In the waist drive of a palletizing robot, an idler gear runs on two ball bearings over a fixed 25 mm shaft. We need the piece that keeps the upper bearing off the housing's roof. Take the upper bearing's top face as datum: the roof's machined seat, a flat of 34 mm diameter sunk 2 mm into the casting, lies 15 mm above it. The bearing's inner ring also ends at about 34 mm; the outer ring turns and must not be touched. One M10 screw of class 12.9 through the shaft clamps inner rings, your piece and roof together with about 50 kN. It runs in grease. 200 a year.

The piece is a plain ring that carries clamp load and nothing else. Its length is the gap, 15 mm. The bore of 25.2 slides over the shaft.

The outside is the real choice. At 33 mm it drops into the 34 mm seat with 0.5 to spare all round and stays on the inner ring. After the 0.5 mm edge chamfers, the end faces run from 26.2 to 32 mm, which is 265 mm². The 50 kN then presses on the roof with about 190 MPa. The bearing's inner ring has a 1 mm edge at its bore, so contact there starts only at 27 mm: 232 mm² and about 216 MPa. C45 bears both without setting, so the clamp stays tight.

It is turned from tube, which leaves little to bore out, and both faces are cut square to the bore, since a tilted face would tilt the bearing. Blackening protects it until it is greased.

The model, in CadQuery:

```python
"""Idler spacer."""

import cadquery as cq

GEAR_Z = 55
GEAR_W = 30
GEAR_ROOF = 98

bore = 25.2
outside = 33
width = GEAR_ROOF + 2 - GEAR_Z - GEAR_W
edge = 0.5

result = (
    cq.Workplane("XY")
    .circle(outside / 2)
    .circle(bore / 2)
    .extrude(width)
    .edges("%CIRCLE")
    .chamfer(edge)
)
```
